A small cleaning robot pulls itself along on two driven wheels, set close together in a swivelling turret. Each needs a tyre, so 400,000 are used yearly.

- Rim: 15 mm diameter, 5 mm wide, with a central ridge 1.2 mm wide and 0.6 mm high.
- Rolling diameter: 20 mm, which sets the axle's height.
- The rim's seat lies 10.3 to 15.3 mm from the swivel axis; the wheel must swivel inside a well of 19.5 mm radius.
- Load: 1.1 N in use, up to 50 N when someone leans on the robot.
- Grip on tile, wood and laminate: friction of about 0.8.
- The turret often swings with the wheels on the floor and scrubs the tyres sideways.
- Must stay on without adhesive, in dry household dust.

Grip matters most here, and natural rubber gives it on hard floors. It is pressed to shape in a heated mould and peeled off the core, so the undercut groove inside costs no slide.

The bore is 14.3 mm for a 15 mm rim. Fitting stretches it by 5%, which holds the tyre against turning. Stretch alone is a weak guard against sideways scrub, so a groove 1.4 mm wide takes the rim's 1.2 mm ridge. About 1.6 mm of rubber remains over the ridge. The stretch swells the tread too: moulded at 20 mm, it would grow to about 20.6 mm on the rim and lift the axle by 0.3 mm. So the tread is moulded at 19.4 mm, and rolls at 20 mm.

The tread has 24 cross slots, 0.8 mm wide and 0.4 mm deep, which give edges to grip and somewhere for dust to go. Both outer edges are rounded by 0.8 mm, so they drag less as the turret swings. At 5 mm wide the tyre fills its seat and stays inside the well.

The part in FreeCAD (millimetres):

```python
"""Tyre. The wheel's axis is z; z = 0 is the side nearer the swivel axis, 10.3 mm from it."""

import FreeCAD as App
import Part
from FreeCAD import Vector

TYRE_D = 19.4  # as moulded; on the rim it grows to 20
TYRE_W = 5
TYRE_LUGS = 24
RIM_D = 15
TYRE_EDGE = 0.8
TYRE_STRETCH = 0.35
RIDGE_H = 0.6
RIDGE_W = 1.2


def make_tyre():
    r, groove = RIM_D / 2 - TYRE_STRETCH, (TYRE_W - RIDGE_W) / 2 - 0.1
    tyre = Part.makeCylinder(TYRE_D / 2, TYRE_W)
    rims = [e for e in tyre.Edges if isinstance(e.Curve, Part.Circle)]
    tyre = tyre.makeFillet(TYRE_EDGE, rims)
    tyre = tyre.cut(Part.makeCylinder(r, TYRE_W))
    tyre = tyre.cut(Part.makeCylinder(RIM_D / 2 + RIDGE_H, TYRE_W - 2 * groove, Vector(0, 0, groove)))

    notch = Part.makeBox(0.8, 0.8, TYRE_W, Vector(TYRE_D / 2 - 0.4, -0.4, 0))
    notches = [
        notch.rotated(Vector(0, 0, 0), Vector(0, 0, 1), (i + 0.5) * 360 / TYRE_LUGS)
        for i in range(TYRE_LUGS)
    ]
    return tyre.cut(notches).removeSplitter()


result = make_tyre()
Part.show(result)
```
